The worm drive that pans a robot's cameras sits in a milled housing. Its bore comes out at the front and has to be shut, to keep grease in and dust out. Positions are x, y in mm from the middle of the housing's front face.
- Front face: 74 mm wide, 46 mm high, its upright edges rounded to 2 mm.
- The bore's mouth: 13 mm across, at (14, -1). Nothing in it presses outward.
- M3 threads, 9 mm deep, at (-23, -15), (-5, -15), (13, -15), (31, -15), (-5, 16) and (31, 16).
- It is the side that visitors see, so it should match the painted housing.
- It comes off when the worm is inspected.
- One a robot, 20 a year.

With no load on it, this is a lid, and a flat laser-cut sheet is the cheapest lid there is. 5052-H32 at 1.5 mm lies flat under its screws and takes the same paint as the housing.

The outline is 70 x 46 mm. The housing's upright edges are rounded to 2 mm, so 70 mm is just the flat part of its 74 mm face, and no edge stands off. In height it covers the whole face. The corners have a radius of 1 mm, so they don't catch a sleeve.

Six plain 3.4 mm holes match the threads. The nearest ones stand round the bore's mouth and press the sheet down there, so it needs no gasket groove. Button heads on top need no countersink, which a 1.5 mm sheet couldn't hold anyway.

The model, in OpenSCAD:

```openscad
// Pan face.

$fn = 96;

CLEAR_3 = 3.4;  // ISO 273 medium
SHELF_TOP = 1489;
PAN_LEFT = -25;
PAN_RIGHT = 49;
PAN_COVER_T = 5;
PAN_TOP = 1540;
// a row of four screws, and two above
PAN_FACE_W = 70;
PAN_FACE_T = 1.5;
PAN_FACE_X = [-11, 7, 25, 43];
PAN_FACE_Z = [1502, 1533];
PAN_FACE_R = 1;
eps = 0.01;

PAN_LOW = SHELF_TOP + PAN_COVER_T;
PAN_FACE_CENTER = [(PAN_LEFT + PAN_RIGHT) / 2, (PAN_LOW + PAN_TOP) / 2];
PAN_FACE_SCREWS = concat(
    [for (x = PAN_FACE_X) [x, PAN_FACE_Z[0]] - PAN_FACE_CENTER],
    [for (i = [1, 3]) [PAN_FACE_X[i], PAN_FACE_Z[1]] - PAN_FACE_CENTER]
);

module drill(places, diameter, depth) {
    for (at = places)
        translate([at[0], at[1], -eps])
            cylinder(d = diameter, h = depth + 2 * eps);
}

module pan_face() {  // shuts the worm's bore
    difference() {
        linear_extrude(PAN_FACE_T)
            offset(r = PAN_FACE_R)
                square([PAN_FACE_W - 2 * PAN_FACE_R, PAN_TOP - PAN_LOW - 2 * PAN_FACE_R], center = true);
        drill(PAN_FACE_SCREWS, CLEAR_3, PAN_FACE_T);
    }
}

pan_face();
```
